- Collects the water from a pump impeller in a pool robot and leads it to a jet nozzle: 105 L/min at 3,200 rpm.
- Datum: pump axis x = y = 0; top of the pump's floor plate z = 0.
- Impeller: 46 mm across, z = 0.8 to 15.6, turning clockwise from above. Its nut and stud reach z = 21.7.
- Floor plate: three spigots, 5.4 mm across and 1.5 high, round 2.9 mm screws at (−34.5, 3), (2, −33) and (46.5, 2).
- Nozzle: an opening 30.6 wide and 32.6 high. Its rear face looks to +y, leans 17° with its top toward the pump, and is centred at (26.5, −42.8, 14.9).
- The same pump, turned by half a turn, stands 75 mm away, in the direction of +x and +y equally.
- Under water, out of the sun. Quantity: 80,000 a year.

The nozzle fixes the height. To fill its opening, the duct needs about 31 mm inside, far more than the impeller does, so the whole casing is 32.8 mm tall with a flat roof. That also clears the stud by 9 mm.

The spiral starts about 2.6 mm outside the impeller and widens clockwise to 39.5 mm from the axis, then runs straight into the duct. The duct is cut off at 17° and butts on the nozzle. Toward the second pump the outer wall stays just inside half the 75 mm distance.

Pressure is low and sunlight absent, so plain ABS with 2.2 mm walls will do. Three 3 mm ears have shallow recesses that drop over the spigots and centre the spiral on the shaft.

Open at the bottom and drafted by 0.6°, it comes off a single core. The core meets the cavity across the duct's slanted end, so no slide is needed.

CAD program (build123d, mm):

```python
"""Pump casing. Heights count from the floor under the robot: the brief's z = 0 is z = 132.8 here."""

from math import cos, radians, tan
from build123d import *

WALL = 3
DRAFT = 1
CLEAR_D = 3.3
NOZZLE_Y, NOZZLE_Z, NOZZLE_TILT = 86.5, 153, 17
NOZZLE_W = 38
NOZZLE_L = 18
NOZZLE_WALL = 3.5
UNIT_TURN = 45
MOTOR_U = 37.5
PUMP_Z, PUMP_FLOOR, PUMP_TOP, PUMP_WALL = 130.3, 2.5, 165.6, 2.2
PUMP_EARS, PUMP_EAR_R = [(-34.5, 3), (2, -33), (46.5, 2)], 4.2
PUMP_XY = MOTOR_U * cos(radians(UNIT_TURN))
AT_PUMP = Pos(-PUMP_XY, -PUMP_XY, 0)
AT_NOZZLE = Pos(0, -NOZZLE_Y, NOZZLE_Z) * Rot(90 - NOZZLE_TILT, 0, 0)


def outline(points, plane=Plane.XY):
    """A closed sketch through the points; a pair (through, to) is an arc."""
    with BuildSketch(plane) as sketch:
        with BuildLine():
            here = points[0]
            for step in [*points[1:], points[0]]:
                if isinstance(step[0], tuple):
                    ThreePointArc(here, *step)
                    here = step[1]
                elif step != here:
                    Line(here, step)
                    here = step
        make_face()
    face = sketch.sketch.face()
    return face if face.normal_at().dot(plane.z_dir) > 0 else -face


def peg(d, root, tip, angle=DRAFT, mode=Mode.ADD):
    """A post or cored hole along z, d across at its root and narrowing to its tip."""
    small, base = d - 2 * abs(tip - root) * tan(radians(angle)), Plane.XY.offset(min(root, tip))
    low, high = (d, small) if tip > root else (small, d)
    add(Solid.make_cone(low / 2, high / 2, abs(tip - root), base) if angle else Solid.make_cylinder(d / 2, abs(tip - root), base), mode=mode)


def bore(d, start, end, angle=0):
    peg(d, start, end, angle, Mode.SUBTRACT)


def drafted(sketch, height, angle=DRAFT, along=(0, 0, 1)):
    """A prism that narrows away from its sketch, in either direction."""
    way = Vector(along) * (1 if height > 0 else -1)
    with BuildPart() as prism:
        extrude(sketch, abs(height), dir=way)
        if angle:
            walls = [face for face in prism.faces() if abs(face.normal_at().dot(way)) < 0.5]
            draft(walls, Plane(sketch.faces()[0].center(), z_dir=way), angle)
    return prism.part


def volute(grow, z):
    """The spiral and duct round the impeller, seen from above."""
    duct = NOZZLE_W / 2 - NOZZLE_WALL - 0.2
    with BuildSketch(Plane.XY.offset(z)) as plan:
        add(outline([(PUMP_XY - duct, -22.8), ((-8, -24.8), (-27.5, 0)), ((-20.5, 20.5), (0, 31)), ((24.2, 24.2), (39.5, 0)), (PUMP_XY + duct, -40), (PUMP_XY + duct, -60), (PUMP_XY - duct, -60)]))
        if grow:
            offset(amount=grow, kind=Kind.INTERSECTION)
    return plan.sketch


def behind_nozzle():
    """The plane on which the duct meets the nozzle frame, in the pump's coordinates."""
    return Plane(AT_PUMP.inverse() * AT_NOZZLE * Pos(0, 0, -NOZZLE_L))


def pump_ears(z):
    with BuildSketch(Plane.XY.offset(z)) as ears:
        for x, y in PUMP_EARS:
            with Locations(Location((x, y), Vector(1, 0).get_signed_angle(Vector(x, y), Vector(0, 0, 1)))):
                with Locations((-3, 0)):
                    SlotOverall(2 * PUMP_EAR_R + 6, 2 * PUMP_EAR_R)
    return ears.sketch


foot = PUMP_Z + PUMP_FLOOR
with BuildPart() as casing:
    add(drafted(volute(PUMP_WALL + 0.3, foot), PUMP_TOP - foot, 0.6))
    extrude(pump_ears(foot), WALL)
    add(drafted(volute(0.3, foot), PUMP_TOP - PUMP_WALL - foot, 0.6), mode=Mode.SUBTRACT)
    split(bisect_by=behind_nozzle(), keep=Keep.BOTTOM)
    with Locations(PUMP_EARS):
        bore(5.6, foot, foot + 1.6, 5)
        bore(CLEAR_D, foot, foot + WALL)

result = casing.part
```
